- Circuit board that carries a small pan-tilt camera bracket on top and plugs onto a Raspberry Pi below. Design its outline and openings.
- Datum: centre of the host's hole pattern; x forward, y towards the host header.
- Host: M2.5 holes at x ±29, y ±24.5. Add-on format 65 × 56.5 mm, corners R3, edges 3.5 mm outside the holes on three sides.
- The 2 × 20 host socket, centred at x 0, y 24.5, and the servo plugs' header are surface-mounted on the underside and need no holes.
- Bracket foot on top: covers x −10 to 27, y ±16.5. Four M2 bolts at x −7.5 and 24.5, y ±13.75.
- A screw with a 3.8 mm head is driven from below into the bracket at x 4.3, y 0.
- Two servo plugs, 14 × 7.6 × 2.6 mm, and a 16 mm wide camera ribbon pass from top to underside behind the foot.
- Users want twelve spare connections at 2.54 mm pitch.
- The bracket's servo twists the board with up to 0.12 N·m. Indoor use.
- 10,000 a year, made several to a panel.

The format fixes the outline, so my choices are the openings. I use 1.6 mm FR4, etched and routed. One stepped slot starts 2 mm behind the foot: 6 × 15 mm lets a 7.6 × 2.6 mm plug through end first, and a further 17 mm at 2.2 mm wide takes the ribbon.

The M2 bolts get the same 2.75 mm holes as the host's screws. That leaves them 0.75 mm of float, which takes up error between the foot's holes and the board's. A 5 mm hole at x 4.3 passes the 3.8 mm screw head and its driver.

The twelve spare connections are 1 mm holes along the edge away from the host header. They are staggered by 0.13 mm to either side, so a pin row grips before it is soldered. Rows of four 0.5 mm holes at six places on the edge are where the board snaps out of its panel.

The part in CadQuery (millimetres):

```python
"""Driver board, seen from its underside: z = 0 is the top face, under the bracket's foot, and z points down to the host."""

import cadquery as cq

BOARD_L, BOARD_W, BOARD_T, BOARD_R = 65, 56.5, 1.6, 3  # Raspberry Pi HAT with a surface-mounted socket
HOST_HOLES, BOARD_HOLE_D, HOST_EDGE = (58, 49), 2.75, 3.5  # Raspberry Pi HAT, for M2.5; the base's bolts float in holes of the same size
SLOT_X, SLOT_TOP, SLOT_R = -12, 7, 1
PLUG_SLOT, RIBBON_SLOT = (6, 15), (2.2, 17)
PITCH = 2.54
BREAKOUTS, BREAKOUT_D, BREAKOUT_Y, BREAKOUT_STAGGER = 12, 1, -25, 0.13
SHAFT_ACCESS_D = 5  # through board and base, for the pan servo's shaft screw and its driver
BITE_AT, BITE_HOLES, BITE_PITCH, BITE_D = (23.7, 19.5), 4, 0.9, 0.5  # where the board breaks out of its panel
BASE_AT, PAN_AT = 8.5, 4.3  # ahead of the board's middle
BOLT_HOLES = (27.5, 32)


def breakout_places():
    return [(BASE_AT + (k - (BREAKOUTS - 1) / 2) * PITCH, BREAKOUT_Y - (-1) ** k * BREAKOUT_STAGGER) for k in range(BREAKOUTS)]


def board_blank():
    """The routed edge, what is left of the panel's tabs, and the stepped slot for plugs and camera ribbon."""
    step, end = SLOT_TOP - PLUG_SLOT[1], SLOT_TOP - PLUG_SLOT[1] - RIBBON_SLOT[1]
    wide, narrow = SLOT_X - PLUG_SLOT[0], SLOT_X - RIBBON_SLOT[0]
    slot = (
        cq.Workplane("XY")
        .polyline([(SLOT_X, SLOT_TOP), (wide, SLOT_TOP), (wide, step), (narrow, step), (narrow, end), (SLOT_X, end)])
        .close()
        .extrude(BOARD_T)
        .edges("|Z")
        .fillet(SLOT_R)
    )
    near_edge = -HOST_HOLES[1] / 2 - HOST_EDGE
    offsets = [(k - (BITE_HOLES - 1) / 2) * BITE_PITCH for k in range(BITE_HOLES)]
    bites = [(side * BITE_AT[0] + d, near_edge) for side in (-1, 1) for d in offsets]
    bites += [(x, side * BITE_AT[1] + d) for x in (-BOARD_L / 2, BOARD_L / 2) for side in (-1, 1) for d in offsets]
    return (
        cq.Workplane("XY")
        .center(0, near_edge + BOARD_W / 2)
        .rect(BOARD_L, BOARD_W)
        .extrude(BOARD_T)
        .edges("|Z")
        .fillet(BOARD_R)
        .cut(slot)
        .cut(cq.Workplane("XY").pushPoints(bites).circle(BITE_D / 2).extrude(BOARD_T))
    )


result = (
    board_blank()
    .faces(">Z")
    .workplane(origin=(0, 0, 0))
    .rarray(*HOST_HOLES, 2, 2)
    .hole(BOARD_HOLE_D)
    .pushPoints([(PAN_AT, 0)])
    .hole(SHAFT_ACCESS_D)
    .pushPoints(breakout_places())
    .hole(BREAKOUT_D)
    .center(BASE_AT, 0)
    .rarray(*BOLT_HOLES[::-1], 2, 2)
    .hole(BOARD_HOLE_D)
)
```
